The wheel of a canned coolant pump: it turns at 6,000 rpm, anticlockwise from above, on a fixed shaft. Aim for 0.24 bar at shut-off and 1.4 l/min in the loop, with water and glycol at up to 60 °C.

It carries two bought parts on one axis. The magnet ring is 12 mm outside and 8 high, with a 7 mm bore that has a flat 3 mm from the axis; its top face is the datum. The graphite bush is 4 mm outside and 14 long, from 0.8 above the datum to 13.2 below.

The magnet runs in a can of 13.2 mm bore, whose end leaves 1.2 mm above the datum. The wheel has the space from 10.2 to 16 mm below, within a radius of 12 mm, except for a 5 mm post in the middle. The post carries a thrust washer, whose top is 13.2 mm below the datum and on which the bush runs. Coolant enters from below through an 11 mm eye. 5,000 a year.

Moulding the wheel round magnet and bush in PPS-GF40 saves glue and centres all three in one tool. The plastic passes through the magnet's bore, where the flat carries the torque. A shoulder below and a 10 mm cap above, 0.8 thick, hold the magnet endways.

The pressure sets the diameter. The vanes end at a radius of 10.9 mm, where they move at 6.8 m/s; half of 1,020 x 6.8² is 24 kPa, or 0.24 bar.

The five vanes are 3 mm high and 1.2 thick, and curve back from the way the wheel turns. They hang under a 23 mm shroud, 1.5 thick, and are open below, so a two-plate mould releases them. The wheel clears the space by 0.8 mm above, 0.5 below and 0.5 at its rim.

The part in CadQuery (millimetres):

```python
"""Impeller. Moulded round its bush and through its magnet, which a flat keys. The vanes curve back from the way it turns, anticlockwise from above."""

import math

import cadquery as cq

PUMP_WALL = 1.5
MAGNET_D, MAGNET_BORE, MAGNET_FLAT, MAGNET_H, ROTOR_CAP = 12, 7, 3, 8, 0.8
SHROUD_Z, IMPELLER_D, VANES, VANE_H, VANE_T, VANE_ROOT, VANE_SWEEP = -12.5, 23, 5, 3, 1.2, 4.5, 50
BUSH_D = 4


def turned(outline):
    """Revolves an outline of (radius, height) about z."""
    return cq.Workplane("XZ").polyline(outline).close().revolve(360, (0, 0), (0, 1))


def make_magnet():
    flat = cq.Workplane("XY").box(MAGNET_D, MAGNET_D, 3 * MAGNET_H).translate((MAGNET_FLAT + MAGNET_D / 2, 0, 0))
    bore = cq.Workplane("XY").circle(MAGNET_BORE / 2).extrude(-MAGNET_H).cut(flat)
    return cq.Workplane("XY").circle(MAGNET_D / 2).extrude(-MAGNET_H).cut(bore)


hub, tip, top = MAGNET_D / 2 - 1, IMPELLER_D / 2, SHROUD_Z + PUMP_WALL
magnet = make_magnet()
impeller = (
    turned([(0, SHROUD_Z), (tip, SHROUD_Z), (tip, top), (MAGNET_D / 2 + 0.1, top), (MAGNET_D / 2, -MAGNET_H), (hub, -MAGNET_H), (hub, ROTOR_CAP), (0, ROTOR_CAP)])
    .cut(magnet)
    .faces(">Z")
    .workplane(origin=(0, 0, ROTOR_CAP))
    .hole(BUSH_D)
)

sweep = math.radians(-VANE_SWEEP)
vane = (
    cq.Workplane("XY", origin=(0, 0, SHROUD_Z))
    .moveTo(VANE_ROOT, 0)
    .radiusArc(((tip - VANE_T) * math.cos(sweep), (tip - VANE_T) * math.sin(sweep)), tip - 2)
    .offset2D(VANE_T / 2)
    .extrude(-VANE_H)
)
for i in range(VANES):
    impeller = impeller.union(vane.rotate((0, 0, 0), (0, 0, 1), i * 360 / VANES))

result = impeller
```
